The lower face of a hostess figure is silver-white, while the helmet round it is red and the visor above it is smoked. Design that lower face as a separate cover.

Heights are from the floor; depths are ahead of the head's upright seam plane, where the helmet's back half begins. The outside must run on flush from its neighbours. Half width and depth are 34 and 34 at 1,194 high, 62 and 62 at 1,218, 96 and 97 at 1,242, 137 and 130 at 1,270, 171 and 153 at 1,300, 194 and 167 at 1,335. Seen from the front, the edge toward visor and helmet passes 1,280 at the middle, 1,270 at 60 to each side, 1,298 at 150 and 1,331 at 194, by the ears.

Below, it stands in a collar whose seat ends at 1,208. Inside, a liner lies 4 under the outside, and a 1 mm glue bead runs 10 wide along the visor's edge, and ends 52 ahead of the seam plane on both sides. A guest may push on it with 100 N. 150 a year.

Outside, edge and liner are set, so what remains is the wall, the way of making it and the ends. With the liner 4 under the surface and 1 for the bead, the wall is 3.

I vacuum form it in ABS. The bowl is widest at the seam plane, so it comes off its mould rearward. The upper edge is then routed to the given line, which a trimmed forming edge would not follow cleanly against the visor. As a piece of its own it is painted silver-white without masking the red.

It stops 0.1 short of the seam plane, and at 1,209 below, 1 above the end of the collar's seat.

A push from ahead presses the chin onto its bead, which is 10 wide and at least 360 long: 100 N on 3,600 mm² is 0.03 MPa, so it needs no screws.

The cheeks run on 52 behind the bead, to a free edge. As a flat strip 100 wide, such a cheek would give 9.5 mm under 100 N, at 35 MPa, which is close to the yield of ABS. Its curve makes it stiffer, but by how much is open. So push the first piece there with 100 N; if it steps in or whitens, glue a strip of 3 mm ABS, 15 wide, behind its joint with the helmet's front.

The part in build123d (millimetres):

```python
"""Chin. z is the height from the floor; the head's seam plane is at y = -14, and the face looks toward -y."""

import functools
import math
from build123d import *

COVER_WALL = 3
SEAM = 0.1
DRAFT = math.tan(math.radians(1.2))
HEAD_Y, HEAD_BOTTOM, HEAD_TOP = -14, 1209, 1550
HEAD_ROWS = [
    (1194, 34, 34, 32), (1218, 62, 62, 56), (1242, 96, 97, 82), (1270, 137, 130, 113), (1300, 171, 153, 140), (1335, 194, 167, 161),
    (1378, 202, 171, 171), (1420, 196, 166, 167), (1460, 178, 149, 153), (1495, 148, 123, 128), (1525, 105, 87, 92),
    (1540, 68, 56, 60), (1548, 31, 26, 27), (HEAD_TOP, 8, 7, 7)]
CHIN_LINE = [(0, 1280, 12), (60, 1262, 150), (150, 1293, 220), (214, 1348, 0)]
EAR_X = 194


def blend(rows, count, crowd=0.0):
    """Rows on smooth curves through the given ones, which never overshoot; crowd (0 to 1) sets them closer at both ends."""
    steps = [math.hypot(b[0] - a[0], max(abs(v - u) for u, v in zip(a[1:], b[1:]))) for a, b in zip(rows, rows[1:])]
    rates = [[(v - u) / h for u, v in zip(a, b)] for a, b, h in zip(rows, rows[1:], steps)]
    slopes = [rates[0], *([2 * p * q / (p + q) if p * q > 0 else 0 for p, q in zip(a, b)] for a, b in zip(rates, rates[1:])), rates[-1]]
    out = []
    for f in (i / (count - 1) for i in range(count)):
        s, k = sum(steps) * (f + crowd * (math.sin(f * math.pi / 2) ** 2 - f)), 0
        while k < len(steps) - 1 and s > steps[k]:
            s, k = s - steps[k], k + 1
        t, h = s / steps[k], steps[k]
        out.append([(1 + 2 * t) * (1 - t) ** 2 * a + t * (1 - t) ** 2 * h * p + t * t * (3 - 2 * t) * b + t * t * (t - 1) * h * q
                    for a, b, p, q in zip(rows[k], rows[k + 1], slopes[k], slopes[k + 1])])
    return out


def around(count):
    """Sine and cosine at even steps round a section, none of them on a seam."""
    return [(math.sin(t), math.cos(t)) for t in (2 * math.pi * (k + 0.5) / count for k in range(count))]


def head_section(z, half, front, back):
    return [Vector(half * s, HEAD_Y + ((back + front) / 2 + (back - front) / 2 * c) * c, z) for s, c in around(16)]


def heading(before, here, after):
    """The way that a smooth curve runs at the middle one of three points."""
    a, b = here - before, after - here
    return (a * b.length ** 2 + b * a.length ** 2 if a.length and b.length else a + b).normalized()


def loop(ring, ways):
    """A closed curve through points, in the directions given there."""
    n = len(ring)
    spans = [(p - ring[k - 1]).length / 1.5 / (1 + math.sqrt((1 + ways[k].dot(ways[k - 1])) / 2)) for k, p in enumerate(ring)]
    return [Edge.make_bezier(ring[k - 1], ring[k - 1] + ways[k - 1] * min(spans[k], 1.8 * spans[k - 1]), p - ways[k] * min(spans[k], 1.8 * spans[(k + 1) % n]), p) for k, p in enumerate(ring)]


def skin(sections, wall=0.0, fine=False):
    """A solid lofted through the sections; with wall, the room that far inside it, which fine sets out at twice as many points."""
    ways = [[heading(ring[k - 1], p, ring[(k + 1) % len(ring)]) for k, p in enumerate(ring)] for ring in sections]
    if fine:
        marks = [[(edge, f) for edge in loop(ring, way) for f in (0.5, 1)] for ring, way in zip(sections, ways)]
        sections, ways = [[edge @ f for edge, f in ring] for ring in marks], [[edge % f for edge, f in ring] for ring in marks]
    wires = []
    for i, ring in enumerate(sections):
        below, above, n = sections[max(i - 1, 0)], sections[min(i + 1, len(sections) - 1)], len(ring)
        up = (ring[n // 3] - ring[0]).cross(ring[2 * n // 3] - ring[0]).normalized()
        ring = [p - heading(below[k], p, above[k]).cross(ways[i][k]).normalized() * wall for k, p in enumerate(ring)]
        if i in (0, len(sections) - 1):  # the ends stay flat
            level = sum(p.dot(up) for p in ring) / n
            ring = [p + up * (level - p.dot(up)) for p in ring]
        wires.append(Wire(loop(ring, [(way + up * heading(ring[k - 1], ring[k], ring[(k + 1) % n]).dot(up)).normalized() for k, way in enumerate(ways[i])])))
    return Solid.make_loft(wires)


def outline(corners):
    """A flat face through corners (x, y) or (x, y, radius)."""
    face = Face(Wire.make_polygon([c[:2] for c in corners]))
    for x, y, *radius in corners:
        if any(radius):
            face = face.fillet_2d(radius[0], [face.vertices().sort_by_distance((x, y, 0))[0]])
    return face if face.normal_at().Z > 0 else -face


def both_sides(line):
    """A line from the middle outward, completed by its mirror image."""
    return [(-x, *rest) for x, *rest in line[:0:-1]] + line


def slab(x=(-500, 500), y=(-700, 500), z=(0, 1600)):
    return Solid.make_box(x[1] - x[0], y[1] - y[0], z[1] - z[0], Plane((x[0], y[0], z[0])))


def through(face):
    """A face drawn as seen from the front, run right through the robot."""
    return Solid.extrude(Plane.XZ.offset(-400) * face, (0, -800, 0))


@functools.cache
def head_body(wall=0.0):
    with BuildPart() as body:
        add(skin([head_section(*row) for row in blend(HEAD_ROWS, 20)], wall))
        with BuildSketch():  # flats for the ears, with draft both ways from the seam
            side = [(EAR_X - wall - abs(y) * DRAFT, HEAD_Y + y) for y in (-200, 0, 200)]
            add(outline(side + [(-x, y) for x, y in side[::-1]]))
        extrude(amount=HEAD_TOP + 10, mode=Mode.INTERSECT)
    return body.part


def chin_outline():
    return outline(both_sides(CHIN_LINE) + [(CHIN_LINE[-1][0], 1160), (-CHIN_LINE[-1][0], 1160)])


@functools.cache
def head_half(way):
    with BuildPart() as half:
        add(head_body())
        add(slab(y=sorted((HEAD_Y + way * SEAM, way * 300)), z=(HEAD_BOTTOM, 1600)), mode=Mode.INTERSECT)
        add(head_body(COVER_WALL), mode=Mode.SUBTRACT)
    return half.part


with BuildPart() as chin:
    add(head_half(-1))
    add(through(chin_outline()), mode=Mode.INTERSECT)

result = chin.part
```
